- Pivot for the foil knife of a corkscrew.
- It crosses an open 2.5 mm slot between two steel plates, each 1.2 mm thick; take the slot's middle as datum.
- The knife's tang is 2.4 mm thick. Its nearest flat lies 2.75 mm from the pivot's axis, and a spring presses there with about 170 N.
- On the same axis a 2 mm pin runs through the whole handle to hold the wooden grips. Its ends are hammered over later, and that must neither load the knife nor stop it turning.
- Grips are glued over both plates, so the ends must be flush at 2.45 mm from the datum.
- Plate and tang holes follow the rivet.
- 100,000 a year; damp and wine.

Pin and pivot share an axis, so the pivot becomes a sleeve. Its 2.1 mm bore lets the pin pass with 0.1 mm of play, and the knife never touches the pin.

The outside is 3.3 mm, which leaves a 0.6 mm wall in the sleeve and about 1.1 mm of steel between the tang's hole and its flat. Through the lower plate it steps down to a 2.8 mm tenon. The step stands on the plate's inner face, so the slot stays open when the tenon is spread.

The tenon's ring has 2.7 mm², and half the spring's force gives 85 / 2.7 = 31 MPa.

It is headed from 304 stainless, ductile enough for a thin tenon to spread. Both ends finish as 90° cones, 0.5 mm deep and flush under the grips.

CAD program (FreeCAD, mm):

```python
"""Knife rivet."""

import FreeCAD as App
import Part
from FreeCAD import Vector

SLOT = 2.5  # the gap between the liners, the two steel plates
LINER_T = 1.2
PLAY = 0.1
CORE = SLOT / 2 + LINER_T
SINK = 0.5  # depth of the 90 degree heads that lie flush in the liners
BUSH_D, BUSH_TENON_D = 3.3, 2.8  # the knife's hollow steel rivet, round the rear pin
PIN_D = 2.0


def flush_head(d, side, bore=0):
    """The corners of a head that lies flush in the upper (1) or the lower (-1) liner, in rising order."""
    return [(d / 2, side * (CORE - SINK)), (d / 2 + SINK, side * CORE), (bore / 2, side * CORE)][::side]


def shouldered(d, tenon_d, bore=0):
    """The corners of a rivet whose shoulder stands on the lower liner."""
    return [*flush_head(tenon_d, -1, bore), (tenon_d / 2, -SLOT / 2), (d / 2, -SLOT / 2), *flush_head(d, 1, bore)]


profile = [Vector(x, 0, z) for x, z in shouldered(BUSH_D, BUSH_TENON_D, PIN_D + PLAY)]

face = Part.Face(Part.makePolygon(profile + profile[:1]))
result = face.revolve(Vector(0, 0, 0), Vector(0, 0, 1), 360)
Part.show(result)
```
